We need the deck that closes a quadcopter's frame and carries its battery. Datum: aircraft centre, on the plate's underside; y points aft.

It rests on fourteen 6 mm standoffs with M3 threads, at (±21, -152), (±24, -111), (0, -52), (±35.5, -52), (0, 68), (±33, 68), (±24, 111) and (±21, 152). A camera foot stands over the first four and a spoiler over the last two; their screws pass through the plate. The battery lies over the rest, so nothing may stand proud there.

The battery weighs 1.3 kg, is up to 80 mm wide and presses with 75 N at full throttle. Two straps up to 30 mm wide hold it, at y -24 and y 32.

Propellers of 267 mm turn at this height about (±186, ±139). Stay 15 mm clear of them. Mass matters. 50 a year.

Routed 7075-T6, 4 mm thick, follows the space between the propellers: 88 mm wide amidships and narrower at both ends, at least 21 mm from the discs.

The longest span under the battery is 120 mm. There 75 N gives 75 x 120 / 8 = 1,125 N mm. Counting only the middle rib and the full-thickness strips beside the strap slots, about 51 mm³, the stress is 22 MPa. That allows pockets 3 mm deep from below, with 2 mm ribs between them and a smooth 1 mm skin on top. A sharp knock can dent this skin.

The strap slots are 38 x 3.5 mm at x ±36, leaving about 6 mm of metal outside them. Their edges are broken by 0.3 mm to spare the straps.

The eight holes under the battery are countersunk for flush heads. The six at nose and tail stay plain, as other pieces clamp there. Slanted windows take out more weight.

CAD program (FreeCAD, mm):

```python
"""Top plate."""

import math

import FreeCAD as App
import Part
from FreeCAD import Vector

PLATE = 4
M3_CLEAR = 3.4
M3_SINK = 6.8
NOSE_X, NOSE_Y = 21, -152
BULKHEAD_X, BULKHEAD_Y = 24, -111
MAST_X, MAST_Y = 35.5, -52
WAIST_X, WAIST_Y = 33, 68
BAY_X, BAY_Y = 24, 111
TAIL_X, TAIL_Y = 21, 152
CRADLE_POSTS = [(s * x, y) for x, y in ((NOSE_X, NOSE_Y), (BULKHEAD_X, BULKHEAD_Y)) for s in (1, -1)]
MAST_POSTS = [(s * MAST_X, MAST_Y) for s in (1, 0, -1)]
REAR_POSTS = [(s * WAIST_X, WAIST_Y) for s in (1, 0, -1)] + [(s * BAY_X, BAY_Y) for s in (1, -1)]
TAIL_POSTS = [(s * TAIL_X, TAIL_Y) for s in (1, -1)]
PLATE_EDGE, DECK_HALF = 0.8, 44
EDGE_BREAK = 0.3  # under the plate, and round its slots and windows
TOP_OUTLINE = [(9, -140, 8), (13, -161, 4), (29, -161, 6), (33, -115, 80), (DECK_HALF, -62, 30), (DECK_HALF, 62, 30), (33, 115, 60), (29, 160, 6)]
STRAP_X, STRAP_YS, STRAP_SLOT = 36, (-24, 32), (38, 3.5)
TOP_SLOTS = [(21, -67, 15, 7, 28), (9, -84, 8, 4, 30), (15, 70, 19, 7, -32), (12, 94, 12, 5, -25), (13, 121, 16, 5, 48), (15, 145, 19, 7, -45)]
TOP_WINDOWS = [[(14, -93, 1.6), (29, -96, 1.6), (30, -85, 1.6)], [(30, 89, 1.6), (28, 107, 1.6), (20, 102, 1.6)]]
TOP_EYE = (0, 134, 10, 7, 0)
POCKET_DEPTH, POCKET_R = 3, 3.2
TOP_POCKETS = [[(1, -137), (13, -137), (17, -146), (27, -146), (29.5, -117), (1, -117)],
               [(1, -115), (18, -115), (18, -105), (32, -105), (37, -79), (1, -79)],
               [(1, -77), (38, -77), (40.5, -58), (1, -58)],
               [(8, -56), (28, -56), (32, -44), (32, -14), (1, -14), (1, -45)],
               [(1, -12), (32, -12), (32, 22), (1, 22)],
               [(1, 24), (32, 24), (32, 60), (1, 60)],
               [(6, 62), (27, 62), (27, 74), (38, 74), (36, 84), (1, 84), (1, 76)],
               [(1, 86), (36, 86), (32, 106), (1, 106)],
               [(1, 108), (17, 108), (19, 117), (29.5, 117), (27.5, 146), (16, 146), (16, 157), (1, 157)]]


def rounded(corners):
    """A polygon from (x, y, corner radius)."""
    points = [Vector(x, y, 0) for x, y, radius in corners]
    arcs = []
    for i, point in enumerate(points):
        radius = corners[i][2]
        back = (points[i - 1] - point).normalize()
        ahead = (points[(i + 1) % len(points)] - point).normalize()
        half_angle = back.getAngle(ahead) / 2
        inward = (back + ahead).normalize()
        reach = radius / math.tan(half_angle)
        arcs.append((point + back * reach,
                     point + inward * (radius / math.sin(half_angle) - radius),
                     point + ahead * reach))
    edges = []
    for i, arc in enumerate(arcs):
        edges.append(Part.LineSegment(arcs[i - 1][2], arc[0]).toShape())
        edges.append(Part.Arc(*arc).toShape())
    return Part.Wire(edges)


def both_sides(half):
    """The outline whose half at +x is given."""
    return rounded(half + [(-c[0], *c[1:]) for c in reversed(half) if c[0]])


def mirrored(wires):
    return [wire.mirror(Vector(0, 0, 0), Vector(1, 0, 0)) for wire in wires]


def prisms(wires, height):
    return [Part.Face(wire).extrude(Vector(0, 0, height)) for wire in wires]


def mouths(part):
    """The edges of the openings in a plate's top face."""
    top = max(part.Faces, key=lambda face: face.CenterOfMass.z)
    outer = top.OuterWire
    return [edge for wire in top.Wires if not wire.isSame(outer) for edge in wire.Edges]


def edges_at(part, z):
    """All edges of a plate's face at height z."""
    return [edge for edge in part.Edges if abs(edge.CenterOfMass.z - z) < 0.001]


def slots(rows):
    wires = []
    for x, y, length, width, angle in rows:
        centre = Vector(x, y, 0)
        turn = App.Rotation(Vector(0, 0, 1), angle)
        along = turn.multVec(Vector(1, 0, 0))
        across = turn.multVec(Vector(0, width / 2, 0))
        start = centre - along * ((length - width) / 2)
        end = centre + along * ((length - width) / 2)
        wires.append(Part.Wire([
            Part.LineSegment(start - across, end - across).toShape(),
            Part.Arc(end - across, centre + along * (length / 2), end + across).toShape(),
            Part.LineSegment(end + across, start + across).toShape(),
            Part.Arc(start + across, centre - along * (length / 2), start - across).toShape(),
        ]))
    return wires


def top_openings():
    half = slots([(STRAP_X, y, *STRAP_SLOT, 90) for y in STRAP_YS] + TOP_SLOTS)
    half += [rounded(window) for window in TOP_WINDOWS]
    return half + mirrored(half) + slots([TOP_EYE])


def plate_pockets(half):
    wires = [rounded([(x, y, POCKET_R) for x, y in corners]) for corners in half]
    return wires + mirrored(wires)


plate = Part.Face(both_sides(TOP_OUTLINE)).extrude(Vector(0, 0, PLATE))
plate = plate.makeChamfer(PLATE_EDGE, edges_at(plate, PLATE))
plate = plate.cut(prisms(top_openings(), PLATE))
plate = plate.makeChamfer(EDGE_BREAK, mouths(plate))
plate = plate.cut(prisms(plate_pockets(TOP_POCKETS), POCKET_DEPTH))
plate = plate.makeChamfer(EDGE_BREAK, edges_at(plate, 0))

holes = [Part.makeCylinder(M3_CLEAR / 2, PLATE + 2, Vector(x, y, -1))
         for x, y in CRADLE_POSTS + TAIL_POSTS + MAST_POSTS + REAR_POSTS]
plate = plate.cut(holes)
sink_depth = (M3_SINK - M3_CLEAR) / 2
sinks = [Part.makeCone(M3_CLEAR / 2, M3_SINK / 2, sink_depth, Vector(x, y, PLATE - sink_depth))
         for x, y in MAST_POSTS + REAR_POSTS]
plate = plate.cut(sinks)

result = plate
Part.show(result)
```
